- The fixed stop and chamber wall in a rotary vane actuator that slews an underwater arm.
- Chamber: 120 mm bore, 100 mm long between end plates, round a 78 mm hub. Housing and plates are titanium.
- The vane fills 21° either side of its middle and must swing 240° from stop to stop. Its root is filleted into the hub with a radius of 9.5 mm.
- Oil enters through two 5 mm holes in the bore, at mid length, 26° either side of the abutment's middle.
- Each end plate has two 8 mm dowel holes, at 51 mm radius and 11° either side of the middle.
- One seal must run right round the part: bore, hub and both ends.
- Load: 207 bar on one flank, 43.5 kN at 49.5 mm radius, from either side.
- Two a year.

A swing of 240° and a vane of 42° leave 78° for the stop, so the abutment is a sector 39° either side of its middle. It is 99.9 mm long, 0.05 mm short of each end plate.

At that width it covers both oil holes. Two 5 mm ways therefore run through it, parallel to its middle plane. Each starts on a 10 mm spot face, since a drill would wander on the curved back. They come out at the inner corners, which are chamfered by 9 mm to make room for the vane's root. Oil can so reach the vane when it rests on the stop. A chamfer of 7 mm is too little: the root's fillet runs out to 47.6 mm radius and such a chamfer only to 46.1 mm, so its edge strikes the fillet 0.11 mm before the flanks meet, and the swing loses 0.14° at each end. At 9 mm it runs to 48.1 mm, 0.5 mm past the fillet, and the flanks meet first.

Two 8 mm dowels go right through into both plates. Four shear planes share 43.5 kN: 216 MPa, a job for hardened pins.

The seal's groove, 4.6 wide and 3 deep as measured from bore, hub and end plates, runs round all four sides on the middle plane. Titanium matches the housing, so no corrosion cell forms. It is milled from a block: outline, dowel holes and the ends' grooves from both ends, the long grooves from the back and the hub's side, spot faces and oil ways from the back.

CAD program (build123d, mm):

```python
"""Azimuth abutment."""

from collections import namedtuple
from math import acos, asin, cos, degrees, radians, sin
from build123d import *

X = Vector(1, 0, 0)
Z = Vector(0, 0, 1)
CUT = Mode.SUBTRACT
SIDES = (-1, 1)  # of the abutment's middle plane
Vane = namedtuple("Vane", "d bore hub journal length circle screw count flats swing")
AZIMUTH_VANE = Vane(156, 120, 78, 70, 100, 138, 8, 12, 60, 240)
VANE_HALF, VANE_PORT = 21, 26  # degrees from the middle of vane and abutment
ABUTMENT_SPOT = (10, 9.5)  # spot face for the drill of each oil way: diameter, and depth from the bore's radius
ABUTMENT_GROOVE = (4.6, 3)


def at(origin, z=Z, x=None):
    """The place with this origin and these axes."""
    return Plane(Vector(origin), x_dir=x, z_dir=z).location


def polar(radius, angle):
    return radius * cos(radians(angle)), radius * sin(radians(angle))


def tangent(first, second):
    """The straight from one circle (x, y, radius) of an anticlockwise outline to the next."""
    a, b = Vector(first[:2]), Vector(second[:2])
    out = (b - a).normalized().rotate(Axis.Z, degrees(asin((first[2] - second[2]) / (b - a).length)) - 90)
    return a + out * first[2], b + out * second[2]


def belt(*circles, mode=Mode.ADD):
    """Sketches the outline that runs anticlockwise round circles (x, y, radius); a negative radius is a hollow."""
    runs = [tangent(a, b) for a, b in zip(circles, circles[1:] + circles[:1])]
    edges = []
    for k, (start, end) in enumerate(runs):
        if circles[k][2]:
            edges.append(Edge.make_tangent_arc(runs[k - 1][1], runs[k - 1][1] - runs[k - 1][0], start))
        edges.append(Edge.make_line(start, end))
    add(Face(Wire(edges)), mode=mode)


def outline(*points, radius=0, mode=Mode.ADD):
    """Sketches a polygon whose corners (x, y) or (x, y, radius) are rounded."""
    circles = []
    for k, point in enumerate(points):
        here, r = Vector(point[:2]), point[2] if len(point) > 2 else radius
        back, on = ((Vector(p[:2]) - here).normalized() for p in (points[k - 1], points[(k + 1) % len(points)]))
        centre = here + (back + on).normalized() * (r / sin(acos(back.dot(on)) / 2)) if r else here
        circles.append((centre.X, centre.Y, r if on.cross(back).Z > 0 else -r))
    belt(*circles, mode=mode)


def panel(x0, x1, y0, y1, radius=0, mode=Mode.ADD):
    outline((x0, y0), (x1, y0), (x1, y1), (x0, y1), radius=radius, mode=mode)


def discs(diameter, *centres, mode=Mode.ADD):
    with Locations(*(centres or [(0, 0)])):
        Circle(diameter / 2, mode=mode)


def rod(diameter, length, *starts, way=Z, mode=Mode.ADD):
    with Locations(*(at(start, way) for start in starts or [(0, 0, 0)])):
        Cylinder(diameter / 2, length, align=(Align.CENTER, Align.CENTER, Align.MIN), mode=mode)


def drill(diameter, depth, *starts, way=Z):
    rod(diameter, depth, *starts, way=way, mode=CUT)


def dowel_spots(vane):
    return [polar(vane.bore / 2 - 9, side * 11) for side in SIDES]


def sector(inside, outside, half, heading=0):
    with BuildSketch() as wedge:
        outline((0, 0), polar(outside, heading - half), polar(outside, heading), polar(outside, heading + half))
        Circle(outside / 2, mode=Mode.INTERSECT)
        Circle(inside / 2, mode=CUT)
    return wedge.sketch


def abutment_frame(vane, proud):
    inner, outer, half, depth = vane.hub / 2, vane.bore / 2, vane.length / 2, ABUTMENT_GROOVE[1]
    with BuildSketch(Plane.XZ) as frame:
        panel(inner - proud, outer + proud, -half - proud, half + proud)
        panel(inner + depth, outer - depth, depth - half, half - depth, mode=CUT)
    return frame.sketch


vane = AZIMUTH_VANE

half = 180 - VANE_HALF - vane.swing / 2
with BuildPart() as stop:
    with BuildSketch() as wedge:
        add(sector(vane.hub + 0.2, vane.bore - 0.1, half))
        chamfer([v for v in wedge.vertices() if abs(v.Y) > 1 and Vector(v).length < vane.hub / 2 + 1], 9)  # clears the fillet at the vane's root
        discs(8, *dowel_spots(vane), mode=CUT)
    extrude(amount=vane.length / 2 - 0.05, both=True)
    extrude(abutment_frame(vane, 2), ABUTMENT_GROOVE[0] / 2, both=True, mode=CUT)
    if half > VANE_PORT:
        mouths = [(vane.bore / 2, polar(vane.bore / 2, side * VANE_PORT)[1]) for side in SIDES]
        drill(*ABUTMENT_SPOT, *mouths, way=-X)
        drill(5, vane.bore / 2, *mouths, way=-X)

result = stop.part
```
